- Grips a hub by its 66 mm neck, as one of three on a centring gripper. 450 a year.
- Datum: gripper axis; z from the gripper's seat; part held.
- Jaw face at radius 74, ⌀29.85 about z 42: four M5 threads, 14 across x 16 along; ⌀7 x 3 sleeves, half sunk, round two opposite ones. Screws are M5 x 25 with 3.5 mm heads.
- Grip pad ⌀10 x 3, bonded in, centred at z 81, its face at radius 33.
- Must clear: a cover up to z 63.5, out to radius 68.5; a push-off plate, z 67 to 77, of radius 30 with three arms 10 wide out to radius 92, midway between the fingers; the hub's rim from z 96 up.
- Load: 1,020 N outward at the pad. 10 mm travel, coolant, low mass.

The finger has to climb past the cover and then reach in over it, so it is an L. The upright is 17 mm thick and 33 mm wide. The upper limb runs from z 64 to 87, 0.5 mm above the cover and 9 mm short of the rim.

The load bends the upright most at the upper screws: 1,020 x 31 = 31.6 N m. Even if only the 15 mm of width left beside the head recesses counted, that gives 44 MPa. Milled 6061-T6 is strong enough and light on the jaw. The inner corner has a 4.2 mm radius, and the top slopes down outward to shed weight.

The pad sits 2.7 mm deep and stands 0.3 mm proud, so the neck touches only the pad. Two sleeves on a diagonal bring a changed finger back to its place, while the screws only clamp. Their heads are sunk flush. The top face also has a 3 mm pin hole.

CAD program (CadQuery, mm):

```python
"""Finger. Grips the workpiece's neck with its tip."""

import cadquery as cq

CLEARANCE = {2.5: 2.7, 3: 3.4, 4: 4.5, 5: 5.5, 6: 6.6, 8: 9}
LOW_HEAD_H = 3.5
REAM_STOCK, REAM_PAST = 0.2, 0.5  # a reamed hole is drilled so much smaller and deeper
ARM_Z = 23
TOP = 61
JAW_Z = (ARM_Z + TOP) / 2
FINGER_W, FINGER_IN, FINGER_OUT = 33, 74, 91
HEEL_Z, FINGER_UNDER, FINGER_TOP = 22.5, 64, 87
SLOPE_R, SLOPE_DROP = 63, 7.5
KNUCKLE_R, CROWN_R, HEEL_R, FINGER_EDGE, TIP_EDGE = 10, 30, 2, 1, 3
THROAT_R = 4.2
FINGER_SCREWS, FINGER_SINK_D, FINGER_SINK = (14, 16), 9, LOW_HEAD_H
SLEEVE_D = 7
SLEEVE_SEAT = 1.6
INSERT_D, INSERT_T, INSERT_PROUD, INSERT_PLAY, INSERT_Z = 10, 3, 0.3, 0.1, 81  # grip pads
RING_PIN_D, RING_PIN_R, RING_PIN_DEPTH = 3, 55.5, 8  # hole in the top face
NECK_D = 66
TIP_R = NECK_D / 2 + INSERT_PROUD


def both(place):
    return [place, (place[0], -place[1])]


def corners(x, y):
    return [(x, y), (-x, y), (-x, -y), (x, -y)]


def facing(r, z):
    """The workplane of a face at radius r that looks outward: x across, y along the gripper."""
    return cq.Workplane("YZ", origin=(r, 0, z))


FINGER_HOLES = corners(FINGER_SCREWS[0] / 2, FINGER_SCREWS[1] / 2)
SLEEVE_HOLES = FINGER_HOLES[::2]


def finger_profile():
    """The finger from the side: x is the radius, y runs along the gripper."""
    slope, knuckle = (SLOPE_R, FINGER_TOP), (FINGER_OUT, FINGER_TOP - SLOPE_DROP)
    heel, throat = [(FINGER_IN, HEEL_Z), (FINGER_OUT, HEEL_Z)], (FINGER_IN, FINGER_UNDER)
    points = [*heel, knuckle, slope, (TIP_R, FINGER_TOP), (TIP_R, FINGER_UNDER), throat]
    profile = cq.Sketch().polygon(points + points[:1])
    for places, radius in (([knuckle], KNUCKLE_R), ([slope], CROWN_R), ([throat], THROAT_R), (heel, HEEL_R)):
        for x, y in places:
            profile = profile.reset().vertices(cq.selectors.NearestToPointSelector((x, y, 0))).fillet(radius)
    return profile.reset()


finger = (
    cq.Workplane("XZ")
    .placeSketch(finger_profile())
    .extrude(FINGER_W / 2, both=True)
    .faces("<Y or >Y")
    .edges()
    .fillet(FINGER_EDGE)
)
finger = (
    finger.copyWorkplane(cq.Workplane("XY"))
    .pushPoints(both((TIP_R, FINGER_W / 2)))
    .polygon(4, 2 * TIP_EDGE)
    .cutBlind(FINGER_TOP)
)
finger = (
    finger.copyWorkplane(facing(FINGER_OUT, JAW_Z))
    .pushPoints(FINGER_HOLES)
    .cboreHole(CLEARANCE[5], FINGER_SINK_D, FINGER_SINK, FINGER_OUT - FINGER_IN)
)
for d, depth in ((SLEEVE_D, SLEEVE_SEAT), (SLEEVE_D - REAM_STOCK, SLEEVE_SEAT + REAM_PAST)):
    finger = (
        finger.copyWorkplane(facing(FINGER_IN, JAW_Z))
        .pushPoints(SLEEVE_HOLES)
        .circle(d / 2)
        .cutBlind(depth)
    )
finger = (
    finger.copyWorkplane(cq.Workplane("XY", origin=(0, 0, FINGER_TOP)))
    .pushPoints([(RING_PIN_R, 0)])
    .hole(RING_PIN_D, RING_PIN_DEPTH)
)
finger = (
    finger.copyWorkplane(facing(NECK_D / 2 + INSERT_T, INSERT_Z))
    .circle((INSERT_D + INSERT_PLAY) / 2)
    .cutBlind(-INSERT_T)
)

result = finger
```
